- The driver's head in a toy racing car: seen from all round, with a visor painted on later.
- It stands in a cockpit with a flat floor, 17.2 mm wide. From the screw's axis, the floor runs 12.5 mm forward and 8.2 mm back.
- A hollow tower, about 5.4 mm across at its root, rises on that axis to 8.4 mm above the floor. Its top is 1 mm thick with a 1.7 mm hole, through which a 1.4 × 5 mm tapping screw comes from below.
- The toy flies, so the part must be light. It must stay on in falls of 1 m.
- 50,000 a year.

A painted visor decides the material: ABS takes paint without the pretreatment that polypropylene needs. I mould the helmet as a hollow dome with a 1 mm wall, which keeps it light and leaves room for the tower inside.

The dome is 14.1 mm across and 14.2 mm tall, with a brim of 14.9 mm that stands on the cockpit floor. That leaves over 1 mm to each side wall. The mould parts under the brim.

A 3.2 mm boss hangs from the crown and meets the tower's top. Its pilot hole is 1.1 mm across and 4.6 mm deep. The screw loses 1 mm in the tower's top, so 4 mm of it enters the boss. Its point and the hole's chamfer take about 1 mm of that, so about 3 mm bites, twice the screw's diameter, and 1.2 mm of plastic remains over the hole. The one screw pulls the helmet down while the brim keeps it from tipping, and nothing shows outside.

With a fully round brim, only friction would keep the helmet from turning on its screw, and the visor could end up facing sideways. So the brim has a straight tab at the back, 10 mm wide and reaching 7.8 mm from the axis. The cockpit's rear wall, at 8.2 mm, stops it within about 5° either way, or 7° if the screw's 0.15 mm of play in its hole is all taken up.

CAD program (CadQuery, mm):

```python
"""Helmet. The screw's axis is the z axis, and the cockpit's floor is at z = 39.1, not at 0."""

import math
import cadquery as cq

WALL = 1.0
DRAFT = 1.0
PILOT_D = 1.1
PILOT_DEPTH = 4.6
BOSS_D = 3.2
LEAD_IN = 0.3
COCKPIT_Z = 39.1
HELMET_D, HELMET_TOP, HELMET_BRIM, HELMET_SEAT = 14.1, 53.3, 14.9, 47.5
HELMET_CROWN = [(6.55, 47.3), (5.9, 50), (4.2, 52.2)]  # radius, z
TAB_W, TAB_REACH = 10, 7.8  # the brim's tab at the back, +y; its reach is from the axis


def sin(angle):
    return math.sin(math.radians(angle))


def cos(angle):
    return math.cos(math.radians(angle))


def tan(angle):
    return math.tan(math.radians(angle))


def turned(profile):
    """A profile of (radius, z), revolved about z."""
    return cq.Workplane("XZ").polyline(profile).close().revolve(360, (0, 0, 0), (0, 1, 0))


def post(d, root, tip, draft=DRAFT):
    """A round post, d across at its tip, that thickens toward its root."""
    return turned([(0, root), (d / 2 + abs(tip - root) * tan(draft), root), (d / 2, tip), (0, tip)])


def hole(d, mouth, end, lead_in=LEAD_IN):
    """A cored hole along z with a chamfer at its mouth."""
    way = math.copysign(lead_in, end - mouth)
    return turned([(0, mouth), (d / 2 + lead_in, mouth), (d / 2, mouth + way), (d / 2, end), (0, end)])


def helmet_dome(wall):
    foot, crown = (HELMET_D / 2 - wall, COCKPIT_Z), (0, HELMET_TOP - wall)
    points = [(r - wall * cos(a), z - wall * sin(a)) for (r, z), a in zip(HELMET_CROWN, (6, 24, 55))]
    return (
        cq.Workplane("XZ")
        .moveTo(*foot)
        .spline([*points, crown], tangents=[(-sin(3), cos(3)), (-1, 0)], includeCurrent=True)
        .lineTo(0, COCKPIT_Z)
        .close()
        .revolve(360, (0, 0, 0), (0, 1, 0))
    )


def helmet_room():
    return (
        helmet_dome(WALL)
        .cut(post(BOSS_D, HELMET_TOP, HELMET_SEAT))
        .union(hole(PILOT_D, HELMET_SEAT, HELMET_SEAT + PILOT_DEPTH))
    )


floor = cq.Workplane("XY", origin=(0, 0, COCKPIT_Z))
brim = floor.circle(HELMET_BRIM / 2).extrude(WALL).faces(">Z").edges().fillet(0.35)
# the tab; the cockpit's rear wall keeps it from turning
tab = floor.box(TAB_W, TAB_REACH, WALL, centered=(True, False, False))

result = helmet_dome(0).union(brim).union(tab).cut(helmet_room())
```
